A lead screw pushes a core drill upwards. Its gear motor hangs from this bracket, which stands out from an upright plate. Datum: screw axis, z 0 at the motor's face, x towards the plate, in mm.

- Motor: Ø28, below z 0, with a Ø10 pilot and M3 threads at y ±10.
- Plate: face at x 16, with countersunk M3 holes at y −10 and 2, z 4. The plate is 6 thick.
- The screw, Ø8, passes upwards.
- Room: z 0 to 15; a rail carriage at y −22; a housing corner along the line x + y = 29.
- Load: 450 N downwards on the screw axis, with the motor pulling on its screws.
- Dusty air.
- Quantity: 12 a year.

The load hangs 16 mm off the plate and only two M3 screws hold it, so stiffness and strong threads decide. The moment is 450 × 16 = 7,200 N mm. The bracket pivots on its lower edge, 4 mm below the screws, which puts about 900 N on each. Threads in aluminium 6061-T6 take that with 6 mm engaged; printed nylon would be a poor bet.

The bracket is 8 mm thick and 22 mm wide at the plate, where it bends at about 31 MPa. The holes in its back are tapped 8 mm deep.

A 10.2 mm bore centres the motor on its pilot. Two 3.4 mm holes let its screws come from above. One corner is cut off at an angle, because a square one would reach x + y = 31 and strike the housing.

It is milled from the top in one outline, faced off behind, and tapped in a jig.

The part in FreeCAD (millimetres):

```python
"""Quill foot."""

import FreeCAD as App
import Part
from FreeCAD import Vector

TOOL_PLATE_X = 56
TOOL_T = 6
COLUMN_X = TOOL_PLATE_X - TOOL_T
LEAD_X = 34
FOOT_T = 8
FOOT_SCREWS = (-10, 2)
FOOT_MOTOR = 10
X, Z = Vector(1, 0, 0), Vector(0, 0, 1)
SIDES = (-1, 1)  # right, left
CLEAR = {2: 2.4, 2.5: 2.9, 3: 3.4, 4: 4.5, 5: 5.5}


def holes(shape, d, depth, way, *starts):
    return shape.cut([Part.makeCylinder(d / 2, depth, Vector(*at), way) for at in starts])


def sockets(shape, d, depth, way, *starts, lead=0.5):
    """Holes with a lead-in."""
    shape = holes(shape, d, depth, way, *starts)
    return shape.cut([Part.makeCone(d / 2 + lead, d / 2, lead, Vector(*at), way) for at in starts])


def profile(points, height, radius):
    """An outline (x, y) extruded up from z = 0, with its corners rounded."""
    outline = Part.makePolygon([Vector(x, y, 0) for x, y in points + points[:1]])
    body = Part.Face(outline).extrude(Z * height)
    corners = [e for e in body.Edges if e.BoundBox.ZLength > height / 2]
    return body.makeFillet(radius, corners)


LEAD_IN = 0.4
FOOT_BACK, FOOT_BORE, FOOT_TAP = COLUMN_X - LEAD_X, 10.2, 8

foot = profile([(-12, -15), (FOOT_BACK, -15), (FOOT_BACK, 7), (7, 15), (-12, 15)], FOOT_T, radius=2)
foot = sockets(foot, FOOT_BORE, FOOT_T, Z, (0, 0, 0), lead=LEAD_IN)
foot = holes(foot, CLEAR[3], FOOT_T, Z, *[(0, s * FOOT_MOTOR, 0) for s in SIDES])
foot = holes(foot, 3, FOOT_TAP, -X, *[(FOOT_BACK, y, FOOT_T / 2) for y in FOOT_SCREWS])

result = foot
Part.show(result)
```
